- Hangs a forklift's side-shifting fork frame on the carriage and slides along it.
- Datum: the upper fork bar's top edge and rear face, at the truck's middle. This part is fixed to that rear face, which ends 13 below the top edge.
- Two sliding pads, centred 180 mm left and right, each 240 long. They fill the space from 10.2 to 49.8 behind the datum face, and from 28 below to 11.8 above the top edge.
- Travel: ±200; the pads must stay covered.
- The forks' hooks slide along the bar's top, 0.4 ahead of the datum face.
- Each pad needs grease from above, 33 behind the face. A measuring wire hooks on 160 left, 45 behind.
- Room: 67 behind the face, 45 below the top edge.
- Worst load on one pad: 18 kN down, 34 kN forward at 10.5 below the top edge.
- 200 a year.

The frame must hang from above and be held from behind, which a channel with its opening down does in one piece. It is S355, 60 x 60 with 10 mm walls, and leaves 0.2 mm round the pads.

The pads' outer ends lie 300 mm from the middle, and 200 of travel makes 500. The channel reaches 505 each way, so it is sawn 1010 long, from 60 mm square bar. The slot, 40 wide and 50 deep, is milled: no standard rolled channel has this section, or is true enough for the 0.2 mm.

The rear leg takes the forward pull. With 34 kN spread over one pad's 240 mm, acting 22.5 mm below the roof, its root bends at about 190 MPa, just over half of yield.

The roof's front end is the worst place, because the load down adds to the pull there. 34 kN on a lever of 27.5 mm and 18 kN on 20 mm make 1295 N m, or 324 MPa over the same 240 mm, and the pull itself adds 14. That is about 340 MPa, just over yield: S355 has its 355 MPa only up to 16 mm thick, and in a 60 mm bar 335. The worst load comes at full travel, when its pad lies under the channel's middle, so the steel on both sides helps; that isn't counted. The channel must therefore be S460N instead of S355, from a 60 mm square bar cut out of plate. At that thickness it yields at 430 MPa, which leaves 21%, and it can still be welded to the fork bar.

The front leg is welded to the fork bar along both edges. The upper seam is dressed flush, because the hooks pass 0.4 mm away. It lies in an inner corner, where nothing would be left of a plain fillet, so the bar's upper rear edge must be bevelled 6 mm before welding. Three M6 threads in the roof take two grease nipples and the wire's eye.

The part in CadQuery (millimetres):

```python
"""Hanger.

Drawn along z from its left end to its right, with x to the rear and y down. Its origin lies 505 left of the brief's datum, 30 behind it and 22 above.
The places below are the truck's, with y ahead and z up; there the datum is at y = 345, z = 493.
"""

import cadquery as cq

SIDES = (1, -1)  # right, left

BAR_BACK = 345
BAR_HALF = 460
POST_W = 45
SHIFTER_HALF = BAR_HALF + POST_W
HANGER_SIZE = 60
HANGER_WALL = 10
PAD_X = 180
PAD_NIPPLES = [(s * PAD_X, 312) for s in SIDES]
WIRE_EYE_X = -160
WIRE_EYE = (WIRE_EYE_X, 282 + 18)
HANGER_Y = BAR_BACK - HANGER_SIZE / 2

half, inner = HANGER_SIZE / 2, HANGER_SIZE / 2 - HANGER_WALL
hanger = (
    cq.Workplane("XY")
    .polyline([
        (half, 0), (half, HANGER_SIZE), (inner, HANGER_SIZE), (inner, HANGER_WALL),
        (-inner, HANGER_WALL), (-inner, HANGER_SIZE), (-half, HANGER_SIZE), (-half, 0),
    ])
    .close()
    .extrude(2 * SHIFTER_HALF)
)

# Holes for fittings, through the web
hanger = hanger.cut(
    cq.Workplane("XZ")
    .pushPoints([(HANGER_Y - y, SHIFTER_HALF + x) for x, y in [*PAD_NIPPLES, WIRE_EYE]])
    .circle(6 / 2)
    .extrude(HANGER_WALL, both=True)
)

result = hanger
```
